Backbone of a pipetting robot's head, 150 a year. Heights are from the cover's lower edge, the rest from the middle.

Behind it:
- two X carriages at ±31, height 205, each with M4 threads on a 26 mm square
- belt block, M4 threads at ±7.5, height 179.7

In front:
- 12 mm Z rails, 260 mm long, at ±54, centred at 135, M3 holes every 25 mm; their carriages, 27 mm wide, pass 3 mm off the plate
- 6 mm stop pins at ±43.5, heights 7.3 and 262.7 left, 20.3 and 262.7 right; sensors with a fine thread, M5 x 0.5, at ±43.5, height 250
- motor shelf, M4 threads at ±47.5, heights 281 and 301

Above:
- cable bracket from −42 to 6, underside at 309, holes at −35 and −18
- two wire bundles pass through at 7 and 17, height 297

The cover's floor (top at 1.5) and lid (underside at 316.5) have 3.8 mm holes at ±59.

Pressing tips on pushes up with 300 N, 42 mm in front.

Everything on the head is located by this plate, so I mill it from aluminium 6061-T6, with the rail threads, pin holes and carriage holes all made from the front. The end holes are made afterwards, and the plate is anodised. It measures 132 x 314.5 mm and fits between the cover's floor and lid.

At 8 mm thick it is strong and stiff enough: 300 N × 46 mm to its mid-plane is 14 N m. Even across the 89 mm left by the cable window and the shelf's lower screw holes that gives about 15 MPa, and the alloy yields at about 240. If the 63 mm from the carriages' upper screws to the shelf's lower ones were all that narrow (3800 mm⁴), they would bend by 14 N m × 63 mm / (69 GPa × 3800 mm⁴) = 0.0034, or 0.2°. That lifts the tips by 0.15 mm, and only while they are pressed on. The thickness also leaves 2.5 mm of metal either side of the M3 threads in its lower edge, which hold the cover. Above, the cover hooks over two 3 mm pins.

The X carriages' screws are sunk 4.5 mm. The outer ones lie under the path of the Z carriages, which pass only 3 mm off the plate, and an M4 head is 4 mm high.

The cable bracket sits in a notch 7 mm deep in the top edge. The wires pass through a window of 36 x 26 mm with round corners.

CAD program (CadQuery, mm):

```python
"""Head plate, drawn lying on its back: x from the middle, y up from the cover's lower edge, front face at z = 0.

FRONT and BACK are the workplanes on its lower and upper edges.
"""

import cadquery as cq

PITCH = {2.5: 0.45, 3: 0.5, 4: 0.7, 5: 0.8, 8: 1.25}
CLEAR = {2.5: 2.9, 3: 3.4, 4: 4.5, 5: 5.5, 8: 9}


def grid(xs, ys):
    return [(x, y) for x in xs for y in ys]


def pair(half, middle=0):
    return middle - half, middle + half


def row(count, pitch, middle=0):
    return [middle + (k - (count - 1) / 2) * pitch for k in range(count)]


THIN = 1.5
MINI_TOP = 16
HEAVY_HOLES = 13
SLIM_PITCH, SLIM_SCREW, SLIM_LONG = 25, 3, 45.4
PIN = 6
PIN_HOLE = 5.98
DOWEL_FIT = 0.02
BELT_T = 0.63
PULLEY_R = 6.11
BELT_R = PULLEY_R + BELT_T
CHAIN_H = 15
CHAIN_R = 28
CHAIN_TOP = 2 * CHAIN_R + CHAIN_H + 1  # underside of a chain's carrier
Y_BEAM_Z = 476
LEDGE_TOP = 100
X_BEAM = (550, 100, 40)
GANTRY_TOP = Y_BEAM_Z + LEDGE_TOP + MINI_TOP
X_BEAM_Z = GANTRY_TOP - X_BEAM[1]
X_RAIL_H = 68
X_BELT_H = 30
X_BLOCKS = pair(31)
HEAD_Z = 355
HEAD_H = 318
PLATE_T, PLATE_HALF = 8, 66
COVER_SCREW_X = 59
COVER_PIN = 3
PIN_DEEP = 7
PLATE_TOP = HEAD_H - THIN - 0.5
Z_RAIL_X, Z_RAIL_Z, Z_RAIL_L, SLIDER_Z, Z_STOP_X, Z_SENSOR = 54, 135, 260, 237, 43.5, 250
Z_TRAVELS = 204, 191  # each row of bare nozzles reaches the deck, on which it is squared
Z_STOPS = [(x, z) for x, travel in zip(pair(Z_STOP_X), Z_TRAVELS) for z in pair((travel + SLIM_LONG + PIN) / 2, SLIDER_Z - travel / 2)]
Z_SCREW_X = 47.5
SHELF_Z = 267
SHELF_SCREWS = grid(pair(Z_SCREW_X), (SHELF_Z + 14, SHELF_Z + 34))
CABLE_WINDOW = ((6, 290), (36, 26, 8))
HEAD_SINK = 4.5
X_RAIL_Z, X_BELT_Z = X_BEAM_Z + X_RAIL_H - HEAD_Z, X_BEAM_Z + X_BELT_H + BELT_R - HEAD_Z
X_BLOCK_HOLES = [p for x in X_BLOCKS for p in grid(pair(HEAVY_HOLES, x), pair(HEAVY_HOLES, X_RAIL_Z))]
BELT_BLOCK, BELT_BLOCK_HOLE = (26, 25, 12), 7.5
CARRIER_Z, CARRIER_X, CARRIER_HOLES = GANTRY_TOP + CHAIN_TOP - HEAD_Z, (-42, 6), (-35, -18)


def rounded(middle, width, height, radius):
    return (
        cq.Workplane("XY")
        .moveTo(*middle)
        .rect(width, height)
        .extrude(-PLATE_T)
        .edges("|Z")
        .fillet(radius)
    )


def rail_holes(length, middle=0):
    return row(int((length - 12) // SLIM_PITCH) + 1, SLIM_PITCH, middle)


def on_edge(way, y):
    """A workplane halfway through the plate's thickness, with its z along way."""
    return cq.Workplane(cq.Plane(origin=(0, y, -PLATE_T / 2), xDir=(1, 0, 0), normal=way))


def stepped_holes(body, edge, xs, d, depth, end_d, end_depth):
    points = [(x, 0) for x in xs]
    return (
        body.copyWorkplane(edge)
        .pushPoints(points)
        .hole(d, depth)
        .pushPoints(points)
        .hole(end_d, end_depth)
    )


def tap_blind(body, edge, xs, m, depth):
    return stepped_holes(body, edge, xs, m, depth, m - PITCH[m], depth + 2 * PITCH[m])


def ream_blind(body, edge, xs, d, depth):
    return stepped_holes(body, edge, xs, d, depth, round(d - 0.2, 1), depth + 0.7)


FRONT = on_edge((0, -1, 0), THIN)
CARRIER_EDGE = on_edge((0, 1, 0), CARRIER_Z)
BACK = on_edge((0, 1, 0), PLATE_TOP)

carrier_notch = rounded(
    (sum(CARRIER_X) / 2, (CARRIER_Z + PLATE_TOP + 10) / 2),
    CARRIER_X[1] - CARRIER_X[0] + 12,
    PLATE_TOP + 10 - CARRIER_Z,
    5.5,
)
cable_window = rounded(CABLE_WINDOW[0], *CABLE_WINDOW[1])

plate = (
    cq.Workplane("XY")
    .moveTo(0, (THIN + PLATE_TOP) / 2)
    .rect(2 * PLATE_HALF, PLATE_TOP - THIN)
    .extrude(-PLATE_T)
    .cut(carrier_notch)
    .cut(cable_window)
    .copyWorkplane(cq.Workplane("XY"))
    .pushPoints(grid(pair(Z_RAIL_X), rail_holes(Z_RAIL_L, Z_RAIL_Z)))
    .hole(SLIM_SCREW)
    .pushPoints(Z_STOPS)
    .hole(PIN_HOLE)
    .pushPoints(grid(pair(Z_STOP_X), [Z_SENSOR]))
    .hole(5)
    .pushPoints(SHELF_SCREWS)
    .hole(CLEAR[4])
    .pushPoints(X_BLOCK_HOLES)
    .cboreHole(CLEAR[4], 7.5, HEAD_SINK)
    .pushPoints(grid(pair(BELT_BLOCK_HOLE), [X_BELT_Z + BELT_BLOCK[2] / 2]))
    .cskHole(CLEAR[4], 2 * 1.12 * 4, 90)
)
plate = tap_blind(plate, FRONT, pair(COVER_SCREW_X), 3, 8)
plate = tap_blind(plate, CARRIER_EDGE, CARRIER_HOLES, 3, 8)
plate = ream_blind(plate, BACK, pair(COVER_SCREW_X), COVER_PIN - DOWEL_FIT, PIN_DEEP)

result = plate
```
